On a tray store, the right-hand lift motor gets its power and encoder cables from the left. They cross behind the machine's top beam, four metres up, and need a covered way there.

- Cables: one of 12 mm and one of 7 mm. They don't move in use.
- The beam's rear face is flat, 120 mm high and 2,130 mm long. Measured from its middle, the cables turn in at 700 mm on the left and must be free to turn out from 700 mm on the right.
- Rubber plugs in both mouths grip the cables. They are made for an opening of 74 x 34 mm with 3 mm corners.
- The way must bear a fitter's hand or a ladder laid against it.
- Dusty hall, 5 to 40 °C.
- One for each machine, six a year.

The plugs settle the inside, 74 x 34 mm. Rectangular tube of 80 x 40 x 3 mm in S235 has just that opening, with 3 mm corners inside, so it needs only sawing, and deburring inside and out at both ends, as a burr would cut into the cables when they are drawn through. A folded sheet channel with a lid would be lighter, but has a long seam for dust and gives way under a ladder.

The duct lies with its 80 mm side upright against the beam, within the 120 mm face, and stands out only 40 mm.

It is 1,300 mm long and centred on the beam. Each mouth is then 650 mm from the middle, which leaves 50 mm before the cables turn. Both ends are square. There are no holes: the open ends vent the tube while it is welded on, and the cables are drawn through before the plugs go in.

The part in FreeCAD (millimetres):

```python
"""Cross duct, centred on the origin with its length along y; on the machine x points up and z away from the beam."""

import FreeCAD as App
import Part
from FreeCAD import Vector

DUCT_W = 80
DUCT_D = 40
DUCT_WALL = 3
CROSS_DUCT_L = 1300


def rounded_bar(width, height, radius, length):
    bar = Part.makeBox(width, length, height, Vector(-width / 2, -length / 2, -height / 2))
    edges = [e for e in bar.Edges if abs(e.BoundBox.YLength - length) < 0.01]
    return bar.makeFillet(radius, edges)


width = DUCT_W
height = DUCT_D
wall = DUCT_WALL
length = CROSS_DUCT_L

outer = rounded_bar(width, height, 2 * wall, length)
inner = rounded_bar(width - 2 * wall, height - 2 * wall, wall, length)
tube = outer.cut(inner)

result = tube
Part.show(result)
```
